Please design the cover that closes the upper back of a floor robot, between its top deck and rear door. Heights are from the floor; the back is curved in plan.

Side covers end 350 mm to each side of the middle, and their outside continues as an arc of 700 mm radius. The door's seal closes against this part from below at z = 680, on an arc 45 mm further forward. The top deck's rim hangs outside the upper edge. It slopes down to the rear by 6°, and this part must end 26 mm below the deck's surface, which is at 870 at the sides and 860 in the middle.

A frame flange with a 695 mm radius runs behind it at z = 812. M6 nuts sit at z = 795, in the middle and 22° to each side, within 4 mm. A clip with an M5 screw, 4° left at z = 795, holds a full 38 mm drain hose. People push a dead robot here. 200 a year.

People lean their hands on this band, so its strength comes from the frame behind it. With a wall of 4 mm, the inside lies 1 mm off the flange at z = 812, and a push is passed on before the plastic bends far.

It is formed from ABS sheet with the bow up. Every face looks to the rear, including the slope that runs forward to the door, so a simple one-sided mould releases it. That suits 200 a year. All four edges and the holes are cut afterwards.

The part is 696 mm wide, which leaves 2 mm to each side cover. The slope starts at z = 745 and brings the lower edge 45 mm forward, over the door's seal. A rounding of 12 mm at that knee keeps the sheet from thinning to a sharp edge. The upper edge follows the deck, from 844 mm at the ends to 834 in the middle.

Three 14 mm holes allow for the nuts' 4 mm of scatter; one of 5.5 mm takes the hose clip.

The model, in CadQuery:

```python
"""Rear band."""

import math
import cadquery as cq

WALL = 4  # formed ABS covers
HALF_WIDTH = 430
CORNER_R, CORNER_Y = 100, 465  # upper rear corners
BOW_R = 700  # the back
BOW_TURN = math.degrees(math.asin((HALF_WIDTH - CORNER_R) / (BOW_R - CORNER_R)))
BOW_Y = CORNER_Y - (BOW_R - CORNER_R) * math.cos(math.radians(BOW_TURN))  # its centre
TOP_Z = 905
TOP_BREAK = 240
TOP_FALL = 6
SHOULDER = 26
SPLIT_X = 350
COVER_GAP = 2
OVERHANG, OVERHANG_Z, KNUCKLE_R = 45, (680, 745), 12
DOOR_SCREW_TURN = 22
BAND_SCREW_Z = 795
CLIP_TURN = 4
CLIP_Z = 795
M5_HOLE = 5.5
COVER_HOLE = 14


def sin(degrees):
    return math.sin(math.radians(degrees))


def cos(degrees):
    return math.cos(math.radians(degrees))


def tan(degrees):
    return math.tan(math.radians(degrees))


def plan(z, inset=0, shift=0):
    """The outline of the bowed back at a height, drawn in by inset and moved forward by shift."""
    bow, centre_y = BOW_R - inset, BOW_Y - shift
    end = centre_y + math.sqrt(bow**2 - HALF_WIDTH**2)
    return (
        cq.Workplane("XY", origin=(0, 0, z))
        .moveTo(-HALF_WIDTH, -100)
        .lineTo(HALF_WIDTH, -100)
        .lineTo(HALF_WIDTH, end)
        .threePointArc((0, centre_y + bow), (-HALF_WIDTH, end))
        .close()
        .val()
    )


def on_back(turn, z):
    """The tangent plane on the back, so many degrees round toward the left."""
    return cq.Plane(
        origin=(BOW_R * sin(turn), BOW_Y + BOW_R * cos(turn), z),
        xDir=(-cos(turn), sin(turn), 0),
        normal=(sin(turn), cos(turn), 0),
    )


def top_height(y):
    return TOP_Z - max(0, y - TOP_BREAK) * tan(TOP_FALL)


def upper_form(wall):
    """The back of the robot's upper body, which overhangs the door."""
    low, high = (z + wall * 0.3 for z in OVERHANG_Z)
    sections = [plan(0, wall, OVERHANG), plan(low, wall, OVERHANG), plan(high, wall), plan(TOP_Z + 30, wall)]
    return cq.Workplane(obj=cq.Solid.makeLoft(sections, True))


def band_form(wall):
    """The bow of the upper body, with the knuckle of its overhang rounded."""
    return (
        cq.Workplane("XY")
        .box(2 * (SPLIT_X + 30), 700, TOP_Z, centered=(True, False, False))
        .intersect(upper_form(wall), clean=True)
        .edges(cq.selectors.NearestToPointSelector((0, BOW_Y + BOW_R, OVERHANG_Z[1])))
        .fillet(KNUCKLE_R - wall)
    )


half = SPLIT_X - COVER_GAP
end, middle = (top_height(BOW_Y + math.sqrt(BOW_R**2 - x**2)) - SHOULDER for x in (half, 0))

band = (
    cq.Workplane("XZ")
    .moveTo(-half, end)
    .lineTo(-half, OVERHANG_Z[0])
    .lineTo(half, OVERHANG_Z[0])
    .lineTo(half, end)
    .threePointArc((0, middle), (-half, end))
    .close()
    .extrude(-700)
    .intersect(band_form(0))
    .cut(band_form(WALL))
)

for turn in (DOOR_SCREW_TURN, 0, -DOOR_SCREW_TURN):
    band = band.cut(cq.Workplane(on_back(turn, BAND_SCREW_Z)).circle(COVER_HOLE / 2).extrude(10, both=True))
band = band.cut(cq.Workplane(on_back(CLIP_TURN, CLIP_Z)).circle(M5_HOLE / 2).extrude(10, both=True))

result = band
```
